We need the last gear of a micro servo. It turns the horn's shaft and also runs in the case's bearing. Its underside is the datum, z up.

- Driving pinion: 9 teeth, module 0.3, 20°, profile shift 0.5, tip 3.55 mm, centre 6.0 mm away, z -0.25 to 2.18. Ratio 30 to 9. Its centre is set by moulded seats.
- Bush: 5.3 mm bore, z 2.18 to 4.82, fixed in the cover. The cover is lowered over the gear with its shaft already in.
- Horn shaft: knurled 3.94 mm seat up to z 2.1, 4.17 mm pilot above it, shoulder at z 4.92, spline 4.85 mm across.
- Cover's room round the gear: 4.97 mm radius.

The worst case is a forced horn: 0.29 N m, or 69 N on a tooth. It runs in thin grease. Yearly need: 500,000.

A tooth force of 69 N on module 0.3 is too much to trust to a moulded plastic tooth, so the gear is brass C360, turned and then hobbed on its bore. It has 30 teeth, 9.63 mm over the tips, with a 2.1 mm face. At the full 69 N the roots come near yield, which needs a test. The teeth are thinned by 0.04 mm for backlash, since moulded seats let the centre distance vary.

The hub doubles as the journal: 5.27 mm, with 0.03 mm of play in the bush. Being wider than the 4.85 mm spline, it lets the cover and bush go on afterwards.

The shaft is gripped only in the wheel, by a 3.9 mm bore. Above that the bore opens to 4.2 mm and clears the shaft's pilot. Pressing there would swell the hub's 0.5 mm wall and use up the running play. The hub ends at z 4.92, just above the bush, where the shaft's shoulder rests.

The part in CadQuery (millimetres):

```python
"""Output gear."""

import math
import cadquery as cq

UPPER_SEAM = 16.5
SMALL_LEAD_IN = 0.15
CENTRES = 6
STAGE_4 = (0.3, 9, 30, CENTRES)
PRESSURE_ANGLE, SHIFT = 20, 0.5  # the pinions' profile shift; each wheel's follows from its centres
TIP_CLEARANCE = 0.2
CUT_BACKLASH = 0.04  # off the wheels only; the cut gear needs nearly as much as a moulded one, as its seats are moulded
END_PLAY, WHEEL_GAP, PAD_HIGH = 0.08, 0.25, 0.1
RUNNING_PLAY = 0.03
GEAR_1_Z, GEAR_1_FACE = UPPER_SEAM + PAD_HIGH + END_PLAY, 0.9
GEAR_2_Z, GEAR_2_FACE = GEAR_1_Z + GEAR_1_FACE + WHEEL_GAP, 1.2
GEAR_3_Z = GEAR_2_Z + GEAR_2_FACE + WHEEL_GAP
CLUTCH_HIGH = 2.3
OUTPUT_Z, OUTPUT_FACE = GEAR_3_Z + CLUTCH_HIGH + WHEEL_GAP, 2.1
SPLINE_LOW = 26.75
OUTPUT_BORE, OUTPUT_PILOT_D = 3.9, 4.2
BUSH_BORE = 5.3
JOURNAL_D = BUSH_BORE - RUNNING_PLAY  # the gear's hub; wider than the spline, so that the cover goes on over the finished train


def polar(radius, angle):
    return radius * math.cos(angle), radius * math.sin(angle)


def wheel_tip(stage):
    module, teeth, _, centres = stage
    return round(2 * centres - module * (teeth + 2 * (SHIFT - 1.25 + TIP_CLEARANCE)), 2)


def wheel_shift(stage):
    module, pinion, wheel, centres = stage
    pressure = math.radians(PRESSURE_ANGLE)
    working = math.acos(module * (pinion + wheel) / 2 * math.cos(pressure) / centres)
    return round((math.tan(working) - working - math.tan(pressure) + pressure) * (pinion + wheel) / (2 * math.tan(pressure)) - SHIFT, 2)


def gear_outline(module, teeth, shift, tip_d, backlash=0):
    """Involute teeth with round roots; the first tooth points along +x."""
    pressure = math.radians(PRESSURE_ANGLE)
    pitch_r, tip_r = module * teeth / 2, tip_d / 2
    base_r, root_r = pitch_r * math.cos(pressure), pitch_r - module * (1.25 - shift)
    thickness = module * (math.pi / 2 + 2 * shift * math.tan(pressure)) - backlash

    def half_angle(radius):
        roll = math.acos(min(base_r / radius, 1))
        return thickness / (2 * pitch_r) + math.tan(pressure) - pressure - math.tan(roll) + roll

    foot_r = root_r + module * (0.25 if teeth < 17 else 0.5)
    radii = [foot_r + (tip_r - foot_r) * k / 4 for k in range(5)]
    pitch = 2 * math.pi / teeth
    outline = cq.Workplane("XY").moveTo(*polar(foot_r, -half_angle(foot_r)))
    for k in range(teeth):
        middle = k * pitch
        rising = [polar(r, middle - half_angle(r)) for r in radii]
        falling = [polar(r, middle + half_angle(r)) for r in reversed(radii)]
        outline = (
            outline.spline(rising[1:], includeCurrent=True)
            .threePointArc(polar(tip_r, middle), falling[0])
            .spline(falling[1:], includeCurrent=True)
            .threePointArc(polar(root_r, middle + pitch / 2), polar(foot_r, middle + pitch - half_angle(foot_r)))
        )
    return outline.close()


def wheel_outline(stage, backlash):
    return gear_outline(stage[0], stage[2], wheel_shift(stage), wheel_tip(stage), backlash)


high = SPLINE_LOW - OUTPUT_Z
teeth = wheel_outline(STAGE_4, CUT_BACKLASH).extrude(OUTPUT_FACE)
gear = (
    cq.Workplane("XY")
    .circle(wheel_tip(STAGE_4) / 2 + 0.05)
    .extrude(OUTPUT_FACE)
    .faces("<Z")
    .edges()
    .chamfer(SMALL_LEAD_IN + 0.05)
    .intersect(teeth)
)

# The hub is the output's journal; the shaft is pressed in the wheel below it, so that it doesn't swell
hub = cq.Workplane("XY").circle(JOURNAL_D / 2).extrude(high).faces(">Z").edges().chamfer(SMALL_LEAD_IN)

# The bore, the wider pilot above it, and their lead-ins
bore_r, pilot_r = OUTPUT_BORE / 2, OUTPUT_PILOT_D / 2
bore = (
    cq.Workplane("XZ")
    .polyline([
        (0, 0),
        (bore_r, 0),
        (bore_r, OUTPUT_FACE - (pilot_r - bore_r)),
        (pilot_r, OUTPUT_FACE),
        (pilot_r, high - SMALL_LEAD_IN),
        (pilot_r + SMALL_LEAD_IN, high),
        (0, high),
    ])
    .close()
    .revolve(360, (0, 0, 0), (0, 1, 0))
)

result = gear.union(hub).cut(bore)
```
